This lid closes a sheet box on a robot's base and carries the sockets for the outside cables.

Datum: x = 0 in the middle, heights from the robot's foot, seen from outside.
- Box: outer side faces lean from x = ±213.6 at height 41.5 to ±180.6 at 325.5. Its underside lies at height 34 and the top of its roof at 333. M6 threads in both sides at heights 66.2 and 302.6 on the outer faces, 22.5 mm behind the lid's inner face.
- Motor socket: centre x = -136, height 259; cut-out 35 × 112, four M4 at ±16, ±65.
- Data socket: M16 at x = -88, height 194.
- An exchangeable connector plate covers the right-hand part, with M6 screws at (-48, 66), (188, 66), (170, 322) and (-48, 322); its fittings reach through the lid.
- Spare places for two 32 mm sockets and one 25 mm, and two spare M4 threads at (-106, 322) and (-66, 176).
- An earth wire is connected inside.
- 800 a year; opened for service.

Service means taking the lid off often, so it should come away in one move with four screws. Two side flaps, 30 mm beyond their bends, lap the box and take the M6 screws from the sides. They also stiffen the panel, and the front stays free for sockets. If their inner faces lay exactly on the box's sides, there would be no gap for the powder coat or for bending errors, and the lid would jam. So each bend lies 0.5 mm further out, which puts the flaps' inner faces at ±214.1 at height 41.5 and ±181.1 at 325.5.

I use 3 mm S235, laser-cut, bent and powder-coated. Powder insulates, so the earth nut is pressed into bare steel, and its face and thread are masked before coating. The panel runs from height 34 to 336 and follows the box's leaning sides.

The two fixed sockets sit in the left-hand strip. The rest is one large window behind the connector plate, so a customer's other plugs change only that plate. A rim stays round the window for the plate's screws. At (170, 322) it is tight: the edge of the 8.7 mm nut hole lies 2.5 mm from the start of the bend, where some 6 mm is usual, and bending would pull it out of round. So this hole is left out of the laser cutting and drilled after bending, before its nut is pressed in.

Clinch nuts serve the plate, the motor socket, the earth wire and the two spare M4 threads, because nobody can hold loose nuts behind a closed lid. The spare holes are 32.5 and 25.5 mm and wait under blanking plugs. The eight 3.2 mm screw holes round the two larger ones stay open.

The model, in build123d:

```python
"""Box lid, drawn lying flat: y is the height from the robot's foot, z points out of the box, and the panel's inner face lies on z = 0."""

import math
from collections import namedtuple
from build123d import *

CLEARANCE = {3: 3.4, 4: 4.5, 5: 5.5, 6: 6.6, 8: 9, 10: 11, 12: 13.5, 16: 17.5, 24: 26}
CLINCH = {4: (5.4, 7.9, 2), 6: (8.7, 11, 4)}  # self-clinching nuts: hole, diameter, height
BEND_K = 0.43
Bend = namedtuple("Bend", "a b angle")  # the radius starts on the line from a to b; the flap lies to its right
Sheet = namedtuple("Sheet", "t outline holes taps nuts windows bends", defaults=((), (), (), (), ()))  # holes (x, y, d); taps and clinch nuts (x, y, M)


def corners(u, v, centre=(0, 0)):
    return tuple((centre[0] + a * u, centre[1] + b * v) for a, b in ((-1, -1), (1, -1), (1, 1), (-1, 1)))


def oblong(u0, u1, v0, v1, r=0):
    return (u0, v0, r), (u1, v0, r), (u1, v1, r), (u0, v1, r)


def outline(points):
    """The face inside corners (u, v) or (u, v, radius)."""
    spots, rim = [Vector(p[0], p[1]) for p in points], []
    for k, (point, here) in enumerate(zip(points, spots)):
        radius = point[2] if len(point) > 2 else 0
        a, b = (spots[k - 1] - here).normalized(), (spots[(k + 1) % len(spots)] - here).normalized()
        half = math.radians(a.get_angle(b)) / 2
        back = radius / math.tan(half)
        rim.append((here + a * back, here + (a + b).normalized() * (radius / math.sin(half) - radius), here + b * back) if radius else (here,))
    edges = []
    for corner, following in zip(rim, rim[1:] + rim[:1]):
        if len(corner) == 3:
            edges.append(Edge.make_three_point_arc(*corner))
        if (following[0] - corner[-1]).length > 1e-6:
            edges.append(Edge.make_line(corner[-1], following[0]))
    return Face(Wire(edges))


def pad(at, points, z0, z1, mode=Mode.ADD):
    extrude(at.offset(z0) * outline(points), z1 - z0, dir=at.z_dir, mode=mode)


def rods(at, spots, d, z0, z1):
    return [Solid.make_cylinder(d / 2, z1 - z0, Plane(at.from_local_coords((u, v, z0)), at.x_dir, at.z_dir)) for u, v in spots]


def pins(at, spots, d, z0, z1, mode=Mode.ADD):
    add(rods(at, spots, d, z0, z1), mode=mode)


def bend_radius(t):
    return 1.5 * t


def allowance(t, angle):
    return math.radians(abs(angle)) * (bend_radius(t) + BEND_K * t)


def bend_frame(bend):
    """In the flat: x runs across the bend toward the flap, y along it."""
    along = (Vector(bend.b) - Vector(bend.a)).normalized()
    return Plane(Vector(bend.a), (along.Y, -along.X, 0), (0, 0, 1))


def bend_axis(t, bend):
    height = t + bend_radius(t) if bend.angle > 0 else -bend_radius(t)
    return Axis((*bend.a, height), bend_frame(bend).y_dir * (-1 if bend.angle > 0 else 1))


def on_flap(t, bend, along, out):
    """The spot of the flat that lies so far along the bend and so far beyond the end of its radius."""
    spot = bend_frame(bend).from_local_coords((allowance(t, bend.angle) + out, along))
    return spot.X, spot.Y


def flap(t, bend, out, r=0):
    """The corners that a square flap adds to a flat's outline."""
    return bend.a, (*on_flap(t, bend, 0, out), r), (*on_flap(t, bend, math.dist(bend.a, bend.b), out), r), bend.b


def fold(sheet, spot):
    """The move that takes a spot of the flat to its place on the bent piece."""
    for bend in sheet.bends:
        local = bend_frame(bend).to_local_coords(Vector(spot[0], spot[1]))
        if local.X > 0 and -100 < local.Y < math.dist(bend.a, bend.b) + 100:
            axis = bend_axis(sheet.t, bend)
            back = bend_frame(bend).x_dir * -allowance(sheet.t, bend.angle)
            return Pos(axis.position) * Location((0, 0, 0), axis.direction, abs(bend.angle)) * Pos(back - axis.position)
    return Location()


def nut_holes(sheet):
    return [(x, y, CLINCH[size][0]) for x, y, size in sheet.nuts]


BOX_T = 3
BOX_BACK = [(-206, 41.5), (206, 41.5), (173, 325.5), (-173, 325.5)]
LID_GAP = 0.5  # between each flap and the box's side, for powder coat and bending errors
LID_EARTH, SPARE_SCREWS = (-172, 205), [(-106, 322), (-66, 176)]
MOTOR_SOCKET = (-136, 259)
DATA_SOCKET = (-88, 194)
LID_BLANKS = [(-82, 295), (-82, 251)]
SPARE_BLANK = (-84, 141)
PLATE_SCREWS = [(-48, 66), (188, 66), (170, 322), (-48, 322)]
LATE_NUT = PLATE_SCREWS[2]  # so near a bend that its hole is drilled after bending
Hood = namedtuple("Hood", "name width length cut screw screws height gland")
MOTOR_HOOD = Hood("Motor", 44, 120, (35, 112), 4, corners(16, 65), 74, 50)  # size 24 B


def edge_bend(a, b, angle, out=0, short=2):
    """The bend along the edge from a to b, short of each corner and moved outward by out."""
    frame = bend_frame(Bend(a, b, angle))
    return Bend(*(tuple(frame.from_local_coords((out, along)))[:2] for along in (short, math.dist(a, b) - short)), angle)


def cut_out(hood, spot):
    return [(*corner, 2) for corner in corners(hood.cut[0] / 2, hood.cut[1] / 2, spot)]


def spare_places(spots):
    """For each round socket a large hole, which a blanking plug shuts, and the four screw holes of its square flange, which stay open."""
    return [hole for spot in spots for hole in ((*spot, 32.5), *((*corner, 3.2) for corner in corners(15, 15, spot)))]


def hood_screws(hood, spot):
    return [(spot[0] + u, spot[1] + v, hood.screw) for u, v in hood.screws]


LID_BENDS = [edge_bend(BOX_BACK[k], BOX_BACK[(k + 1) % 4], -90, BOX_T + LID_GAP) for k in (1, 3)]
LID_SCREWS = [on_flap(BOX_T, bend, along, 18) for bend in LID_BENDS for along in (22, 260)]
BOX_LID = Sheet(BOX_T, [(-208, 34), (208, 34), *flap(BOX_T, LID_BENDS[0], 30, 4), (174, 336), (-174, 336), *flap(BOX_T, LID_BENDS[1], 30, 4)],
                holes=spare_places(LID_BLANKS) + [(*spot, CLEARANCE[6]) for spot in LID_SCREWS] + [(*DATA_SOCKET, 16.5), (*SPARE_BLANK, 25.5)],
                nuts=[(*spot, 6) for spot in (*PLATE_SCREWS, LID_EARTH)] + [(*spot, 4) for spot in SPARE_SCREWS] + hood_screws(MOTOR_HOOD, MOTOR_SOCKET),
                windows=[[(-52, 75, 6), (197, 75, 6), (172, 302, 6), (160, 318, 4), (76, 318, 4), (68, 313, 4), (-52, 313, 6)], cut_out(MOTOR_HOOD, MOTOR_SOCKET)], bends=LID_BENDS)
sheet = BOX_LID

with BuildPart() as blank:
    pad(Plane.XY, sheet.outline, 0, sheet.t)
    for window in sheet.windows:
        pad(Plane.XY, window, 0, sheet.t, Mode.SUBTRACT)
    for x, y, d in (*sheet.holes, *sheet.taps, *nut_holes(sheet)):
        if (x, y) != LATE_NUT:
            pins(Plane.XY, [(x, y)], d, 0, sheet.t, Mode.SUBTRACT)
    for bend in sheet.bends:
        pad(bend_frame(bend), oblong(0, allowance(sheet.t, bend.angle), 0, math.dist(bend.a, bend.b)), 0, sheet.t, Mode.SUBTRACT)
with BuildPart() as piece:
    add([fold(sheet, tuple(panel.center())) * panel for panel in blank.solids()])
    for bend in sheet.bends:
        frame = bend_frame(bend)
        edge = Plane(frame.origin, frame.y_dir, frame.x_dir) * outline(oblong(0, math.dist(bend.a, bend.b), 0, sheet.t))
        revolve(edge, bend_axis(sheet.t, bend), abs(bend.angle))
    pins(Plane.XY, [LATE_NUT], CLINCH[6][0], 0, sheet.t, Mode.SUBTRACT)

result = piece.part
```
